A toy vehicle's cab needs a top that a child can lean on with 50 N. It spans two upright side panels, 2.5 mm thick and 35 mm apart, whose level top edges are 34.5 mm long. Each edge has an open notch 13.5 mm long and 2.5 mm deep at the middle of that length, and the finished top should lie flush with the edges. A relief slit 0.3 mm wide and 5 mm deep, 2.3 mm beyond each end of the notch, lets the notch yield. It is pressed down by hand without glue once the sides stand, and is used indoors. The maker needs 20,000 a year.

The 50 N has to reach the side panels through two notches. A flat plate of 2.5 mm plywood, laser cut to 34.5 x 35 mm, fills the opening and lies flush in notches of the same depth.

One tab on each side, 13.6 mm wide, is pinched by 0.1 mm in its 13.5 mm notch. The load presses the tabs on the notch floors: 50 N over 2 x 13.5 x 2.5 mm is 0.7 MPa, so the joint never relies on friction to carry the hand. Friction only stops the roof from lifting off.

The plate bends more than its tabs do. With all 50 N at the centre of a 37.5 mm span, the stress is 469 N mm / 35.9 mm³ = 13 MPa. Three-ply basswood carries that if its face grain runs from tab to tab, as the wood breaks at about 60 MPa along the grain. The roof must be laid out that way on the sheet: turned by 90 degrees, three equal plies leave the load to the middle one at nine times the stress, 117 MPa, and the roof breaks. The tabs' corners are chamfered by 0.3 mm so they find the notches.

The part in OpenSCAD (millimetres):

```openscad
// Roof.

$fn = 96;

PLY = 2.5;  // the batch's measured thickness, which every slot follows
GRIP = 0.1;  // a tab is this much wider than its slot or notch; the kerf is set for it on a test comb
LEAD_IN = 0.3;
BODY_WIDTH = 40;
INNER_WIDTH = BODY_WIDTH - 2 * PLY;
CAB_X = 5;
BROW_X = 39.5;
ROOF_TAB = 13.5;
EPS = 0.01;

// Places at the two ends of a strip along Y, facing outward.
module both_ends(length) {
    for (side = [-1, 1])
        translate([0, side * length / 2])
            rotate(side * 90)
                children();
}

// A tab along +X from a shoulder at the origin, with lead-in corners.
module tab(width) {
    half = (width + GRIP) / 2;
    polygon([
        [-EPS, -half],
        [PLY - LEAD_IN, -half],
        [PLY, -half + LEAD_IN],
        [PLY, half - LEAD_IN],
        [PLY - LEAD_IN, half],
        [-EPS, half]
    ]);
}

module roof() {
    linear_extrude(PLY) {
        square([BROW_X - CAB_X, INNER_WIDTH], center = true);
        both_ends(INNER_WIDTH) tab(ROOF_TAB);
    }
}

roof();
```
